Heights are from the port axis. This is the pressure body of a G 3/4 filter-regulator: 20 bar, 80 °C, oily air, spanner knocks, 8,000 a year.

Left inlet, right outlet: G 3/4, faces 70 mm apart, 16.5 mm of full inlet thread. The lubricator, a second module with the same die-cast frame, is clamped to the outlet face by 30° wedges over a 29×2 O-ring, against 1.7 kN. G 1/4 gauge ports front and back, 69 mm apart, inside snap-on covers.

Below: bowl with a 56 mm seal and four 20 mm lugs, 61.6 mm across, turning 35° to bear at −42 with 4.9 kN; front latch to −43.5.

Filtered air returns up the centre through an M22×1 retainer at −28 and a 14 mm seat at −12; a 6 mm stem runs above.

Above: diaphragm, 50 mm, at +19.5, its 20 mm hub landing at +14.5; 3 mm sensing tube, 12.6 mm towards the outlet; M52×1.5 bonnet to +30.

Air must enter, drop to the bowl, climb back up the middle and leave, all within 70 mm. Most of the body is therefore cores, so I chose die-cast zinc, which fills thinner cored walls with less draft than aluminium.

A central column keeps filtered air apart from unfiltered. Beside it, a chamber 32 mm wide opens down to the bowl. The valve seat is a lip about 0.6 mm wide, so a modest force seals it. Seat and port faces are machined from 0.4 mm of stock.

Four lugs inside the skirt hold the bowl on about 17 × 2 mm each: 4,900/(4 × 34) = 36 MPa. The wall outside their groove is 3.5 mm. Zinc creeps when warm, so this wall needs a long hot pressure test.

The inlet thread misses its length. The chamber cuts into it about 16.4 mm from the face and the chamfer takes the first 1.45 mm, which leaves 14.9 mm of full thread, 1.6 mm short. Before the die is made, the chamber's wall on the inlet side must move 1.6 mm inwards, and the port's core must grow 1 mm to meet it. The chamber then still has about 190 mm² for the air, against 154 mm² in the seat.

CAD program (FreeCAD, mm):

```python
"""Regulator body."""

import math

import FreeCAD as App
import Part
from FreeCAD import Vector

HALF, TOP, PLATE = 35, 29, 2.5  # half a module's width and height; its top and bottom plates
WALL_X, NOTCH_Y, FRONT = 26.5, 25, 34.5  # end wall, corner notch, face of the blue cover
PAD_Y, EAR_Y, EAR_Z, EAR_TIP, WEDGE = 17.5, 22, 11, 2.6, 30  # port pad and its wedge ears
BARB_Z = 20  # the covers' barbs start here
STOCK = 0.4  # on cast faces that are machined
G34, G14 = 26.44, 13.16  # ISO 228 pipe threads
SKIRT_R, SKIRT_Z = 34.5, -46.5
SEAL_R = 28
LUG_R = 30.8
LUG_Z = -42
GAP_W = 21
LATCH_R = 31.4
LATCH_TOP = -43.5
SEAT_Z = -12
COLUMN_END = -28
ROOF_Z = -17
DIAPHRAGM_Z = 19.5
CUP_Z = 14.5
BEAD_R, BEAD_GROOVE, BEAD_DEPTH = 22.8, 2.5, 1.2  # the diaphragm's rim is keyed into the body
ASPIRATOR_X = 12.6
ASPIRATOR_Z = 15
BONNET_Z = 30
BONNET_THREAD = 52
UP = (0, 0, 1)
DOWN = (0, 0, -1)
# cuts are (tool, diameter, depth)
PORT = [("flat", 24.5, 20), ("sink", 27.4, 0), ("tap", G34, 17.2)]  # ISO 228 G 3/4
PIPE_PORT = [PORT[0], PORT[1], ("tap", G34, 20.2)]
GAUGE_PORT = [("flat", 22, 0), ("flat", 11.8, 15.5), ("drill", 3, 27.5), ("tap", G14, 13)]  # ISO 228 G 1/4
REGULATOR_HOLES = [
    ((-HALF, 0, 0), (1, 0, 0), PIPE_PORT),
    ((HALF, 0, 0), (-1, 0, 0), [PORT[0], ("flat", 33, 1.55), PORT[2]]),  # with the joint's O-ring recess
    *[((0, s * FRONT, 0), (0, -s, 0), GAUGE_PORT) for s in (-1, 1)]]
STEM_GUIDE = [((0, 0, 7), UP, [("drill", 5.8, 9), ("drill", 7.5, 0.8), ("ream", 6, 9)])]  # with a lead-in for the O-ring
SENSING_HOLE = [((ASPIRATOR_X, 0, 16), DOWN, [("drill", 2.8, 10), ("flat", 4.2, 16 - ASPIRATOR_Z), ("ream", 3, 9)])]  # outlet pressure to the diaphragm


def facing(at, way):
    """A placement that looks along a way; its x is the product's x, or y where the way runs along x."""
    z = Vector(*way)
    x = Vector(0, 1, 0) if way[0] else Vector(1, 0, 0)
    return App.Placement(Vector(*at), App.Rotation(x, z.cross(x), z, "ZXY"))


def polygon(points):
    return Part.makePolygon([*points, points[0]])


def turned(profile, at=(0, 0, 0), way=UP):
    """Revolves a profile of (radius, height)."""
    section = Part.Face(polygon([Vector(r, 0, z) for r, z in profile]))
    shape = section.revolve(Vector(0, 0, 0), Vector(0, 0, 1), 360)
    shape.Placement = facing(at, way)
    return shape


def solid(profile):
    """A profile closed along its axis."""
    return [(0, profile[0][1]), *profile, (0, profile[-1][1])]


def peg(at, way, d, length, draft=1):
    """A round boss or core that narrows along its way."""
    return turned(solid([(d / 2, 0), (d / 2 - length * math.tan(math.radians(draft)), length)]), at, way)


def rectangle(w, h, r, z):
    """A rectangular wire at height z, with corners of radius r."""
    x, y = w / 2, h / 2
    if not r:
        return polygon([Vector(-x, -y, z), Vector(x, -y, z), Vector(x, y, z), Vector(-x, y, z)])
    u, v = x - r, y - r
    axis = Vector(0, 0, 1)
    return Part.Wire([
        Part.makeLine(Vector(x, -v, z), Vector(x, v, z)),
        Part.makeCircle(r, Vector(u, v, z), axis, 0, 90),
        Part.makeLine(Vector(u, y, z), Vector(-u, y, z)),
        Part.makeCircle(r, Vector(-u, v, z), axis, 90, 180),
        Part.makeLine(Vector(-x, v, z), Vector(-x, -v, z)),
        Part.makeCircle(r, Vector(-u, -v, z), axis, 180, 270),
        Part.makeLine(Vector(-u, -y, z), Vector(u, -y, z)),
        Part.makeCircle(r, Vector(u, -v, z), axis, 270, 360)])


def pad(at, way, w, h, length, draft=1, r=0):
    """A rectangular boss or pocket that narrows along its way."""
    inset = length * math.tan(math.radians(draft))
    end = rectangle(w - 2 * inset, h - 2 * inset, r - inset if r else 0, length)
    shape = Part.makeLoft([rectangle(w, h, r, 0), end], True, True)
    shape.Placement = facing(at, way)
    return shape


def prism(way, corners, length):
    """An outline extruded to both sides of the origin."""
    outline = Part.Face(polygon([Vector(u, v, -length) for u, v in corners]))
    shape = outline.extrude(Vector(0, 0, 2 * length))
    shape.Placement = facing((0, 0, 0), way)
    return shape


def mirrored(corners):
    """A half outline completed across its second axis."""
    return [*corners, *[(-u, v) for u, v in reversed(corners) if u]]


def join(body, feature):
    return body.fuse(feature).removeSplitter()


def machine(body, holes):
    for at, way, cuts in holes:
        for tool, d, depth in cuts:
            point = {"drill": d / 2 / math.tan(math.radians(59)), "sink": d / 2}.get(tool, 0)
            body = body.cut(turned([(0, -2 * STOCK), (d / 2, -2 * STOCK), (d / 2, depth), (0, depth + point)], at, way))
    return body


def ear(y):
    """Thickness of a port pad's ear, at y from the port axis."""
    return EAR_TIP + (EAR_Y - y) * math.tan(math.radians(WEDGE))


SKIRT_BORE = [(SEAL_R + 0.6, SKIRT_Z), (SEAL_R + 0.6, -37), (SEAL_R, -35.5), (SEAL_R, -TOP)]
BAYONET_GROOVE = (LUG_R + 0.2, LUG_Z, -37)  # radius, from, to
COLUMN_BORE = [(12.5, COLUMN_END), (12.2, COLUMN_END + 0.5), (12.2, COLUMN_END + 3), (11.1, COLUMN_END + 3),
               (11.1, COLUMN_END + 4.2), (10.5, COLUMN_END + 4.2), (10.5, SEAT_Z)]
COLUMN_THREAD = 10
PORT_CORE, GATE_Z = [(11.95, 0), (11.5, 20.6)], -41
BONNET_RELIEF = (BONNET_THREAD / 2 + 0.2, 20.5, 23)


def ring(r0, r1, z0, z1):
    return turned([(r0, z0), (r1, z0), (r1, z1), (r0, z1)])


def port_boss(side):
    return turned([(0, 0), (15.8, 0), (15.8, 19.4), (0, 20.6)], (side * 32, 0, 0), (-side, 0, 0))  # its inner end is coned for draft


def lock_index():
    """Lock index over the latch."""
    y, depth = 1.5 - SKIRT_R, 2

    def block(x, w, h):
        return Part.makeBox(w, depth, h, Vector(x, y - depth, -39 - h / 2))

    def disc(r):
        return Part.makeCylinder(r, depth, Vector(0, y, -39), Vector(0, -1, 0))

    index = block(0.5, 7, 12.5).cut(block(0.4, 6, 10.3))
    index = join(index, disc(5.8)).cut(disc(4.7)).cut(block(-7, 7, 14))
    return index.fuse(disc(3.7).cut(disc(2.6)))


def body_frame():
    """What both die castings share: plates, end walls, port pads, drum and skirt."""
    end, under = HALF + STOCK, TOP - PLATE
    side = [(24.3, -32.5), (24.4, -NOTCH_Y), (WALL_X, -NOTCH_Y), (WALL_X + 0.2, -PAD_Y), (end, -PAD_Y)]
    frame = prism(UP, mirrored(side + [(x, -y) for x, y in reversed(side)]), under + 1)
    for sy in (-1, 1):
        frame = frame.cut(pad((0, sy * HALF, 0), (0, -sy, 0), 45.6, 60, HALF, 0.8))
        frame = frame.cut(pad((0, sy * HALF, 0), (0, -sy, 0), 48.6, 2 * BARB_Z - 2, HALF, 0.8))
        frame = frame.cut(pad((0, sy * HALF, 0), (0, -sy, 0), 52, 2 * BARB_Z - 2, HALF - NOTCH_Y, 0.8))
        for sx in (-1, 1):
            frame = frame.cut(pad((sx * 28.25, sy * PAD_Y, 0), (0, -sy, 0), 3, 35.6, PAD_Y, 1, r=1))  # cored behind the pad
            for sz in (-1, 1):
                frame = frame.cut(pad((sx * 36.8, sy * PAD_Y, sz * 22.1), (0, -sy, 0), 16, 7.6, PAD_Y, 0.8, r=3.5))  # screw channel
                frame = frame.cut(pad((sx * 23.7, sy * 26.15, sz * (BARB_Z + 4)), (sx, 0, 0), 2.3, 8.6, 2, 0))  # notch for a cover's barb
            wedge = [(end, PAD_Y), (end, EAR_Y), (HALF - ear(EAR_Y), EAR_Y), (HALF - ear(PAD_Y), PAD_Y)]
            frame = join(frame, prism(UP, [(sx * x, sy * y) for x, y in wedge], EAR_Z))
    side = [(WALL_X - 0.2, -HALF), (WALL_X, -NOTCH_Y), (end, -NOTCH_Y)]
    plan = prism(UP, mirrored(side + [(x, -y) for x, y in reversed(side)]), TOP + 1)
    for section in ([(0, under - 0.6), (HALF, under), (HALF, TOP)],
                    [(0, 0.6 - under), (HALF, -under), (HALF, -TOP), (0, -TOP - 0.5)]):
        frame = join(frame, prism((1, 0, 0), mirrored(section), end).common(plan))
    frame = join(frame, turned(solid([
        (SKIRT_R - 0.8, SKIRT_Z - STOCK), (SKIRT_R, SKIRT_Z + 1), (SKIRT_R, 1 - TOP), (28.5, 1 - TOP),
        (28.5, ROOF_Z + 1), (26.5, ROOF_Z + 3), (5, ROOF_Z + 4)])))
    for s in (-1, 1):
        frame = join(frame, port_boss(s))
    pip = App.Rotation(Vector(0, 0, 1), -45).multVec(Vector(0, 4.4 - SKIRT_R, -39))
    frame = join(frame, Part.makeSphere(5, pip))  # pip on the side to which the bowl opens
    return join(frame, lock_index())


def core_skirt(body):
    """The bottom core: lugs, seal bore and the room over the bowl."""
    body = body.cut(turned(solid([
        (SEAL_R + 0.3, SKIRT_Z - 1), (SEAL_R + 0.05, -37.5), (SEAL_R - 0.3, -36), (SEAL_R - 0.55, -TOP - STOCK),
        (25.6, -TOP - STOCK), (25.25, ROOF_Z - 1), (24.3, ROOF_Z)])))
    base = (0, 0, SKIRT_Z - 1)
    gaps = join(pad(base, UP, GAP_W, 70, 8, 0), pad(base, UP, 70, GAP_W, 8, 0))
    gaps = gaps.common(peg(base, UP, 2 * LUG_R + 1, 7, 1.5))
    notch = pad((0, -SEAL_R, SKIRT_Z - 1), UP, GAP_W, 12, LATCH_TOP - SKIRT_Z + 1.5, 0)  # for the latch
    notch = notch.common(peg(base, UP, 2 * LATCH_R + 1.2, 7, 1.5))
    return body.cut(gaps).cut(notch)


def machine_frame(body):
    """Port faces, skirt and bayonet."""
    body = body.common(Part.makeBox(2 * HALF, 100, 200, Vector(-HALF, -50, -100)))
    body = body.cut(ring(20, 40, SKIRT_Z - 1, SKIRT_Z))
    body = body.cut(turned([(24, SKIRT_Z), *SKIRT_BORE, (24, -TOP)]))
    return body.cut(ring(24, *BAYONET_GROOVE))


def inlet_chamber():
    return pad((-13.2, 0, ROOF_Z - 1), UP, 11, 32, 30.5, 1, r=2)


def outlet_passage():
    return pad((16, 0, 0), (-1, 0, 0), 19.4, 16.4, 23.2, 1, r=4.5)


def gate_pad(side):
    """On the side of the skirt that faces the other module."""
    return pad((side * (HALF + STOCK), 0, GATE_Z), (-side, 0, 0), 8, 7, 2.4, 0)


def cast_regulator_body():
    body = body_frame()
    body = join(body, turned(solid([
        (13.9, -15), (13.9, 12), (21, 13), (28.7, 17.5), (28.7, TOP - 1), (28.3, TOP - 1), (28, BONNET_Z + STOCK)])))  # valve column and diaphragm cup
    for s in (-1, 1):
        body = join(body, pad((-13.4, 0, 0), (0, s, 0), 16.4, 31, 19, r=2))  # jacket of the inlet chamber
        body = join(body, peg((0, 0, 0), (0, s, 0), 21.4, FRONT + STOCK, 0.8))  # gauge boss
    body = join(body, peg((0, 0, 0), (1, 0, 0), 26.4, 14, 0))  # wall of the outlet
    body = join(body, gate_pad(1))
    body = core_skirt(body)
    body = body.cut(inlet_chamber())
    body = join(body, peg((0, 0, 13), DOWN, 28.4, 13 - COLUMN_END + STOCK, 0.9))
    body = body.cut(turned(solid([
        (10.3, COLUMN_END - 1), (9.9, SEAT_Z + 1), (8.1, SEAT_Z + 1), (7.4, SEAT_Z - STOCK), (7, SEAT_Z - STOCK), (6.7, -1)])))  # valve chamber and seat lip
    body = body.cut(peg((-HALF - 1, 0, 0), (1, 0, 0), 23.9, 18.6, 1.2))
    body = body.cut(turned(solid(PORT_CORE), (HALF + 1, 0, 0), (-1, 0, 0)))
    body = body.cut(outlet_passage())
    body = body.cut(turned(solid([
        (24.95, BONNET_Z + 1), (24.6, DIAPHRAGM_Z + STOCK), (20.4, DIAPHRAGM_Z + STOCK), (19, 16), (11, 16), (10.5, CUP_Z)])))
    for s in (-1, 1):
        body = body.cut(peg((0, s * HALF, 0), (0, -s, 0), 11.3, 23, 1.2))
    return body.removeSplitter()


body = machine_frame(cast_regulator_body())
body = body.cut(turned(solid([(16, COLUMN_END - 1), (16, COLUMN_END), *COLUMN_BORE])))
body = body.cut(ring(0, 11, COLUMN_END, COLUMN_END + COLUMN_THREAD))  # M22 x 1 for the retainer
body = body.cut(ring(0, BONNET_THREAD / 2 - 0.75, DIAPHRAGM_Z, BONNET_Z))
body = body.cut(ring(0, HALF, BONNET_Z, BONNET_Z + 1))
body = body.cut(ring(BEAD_R - BEAD_GROOVE / 2, BEAD_R + BEAD_GROOVE / 2, DIAPHRAGM_Z - BEAD_DEPTH, DIAPHRAGM_Z))
body = body.cut(ring(0, *BONNET_RELIEF))
body = body.cut(ring(0, BONNET_THREAD / 2, BONNET_RELIEF[2], BONNET_Z))  # M52 x 1.5
body = machine(body, REGULATOR_HOLES + STEM_GUIDE + SENSING_HOLE)

result = body.removeSplitter()
Part.show(result)
```
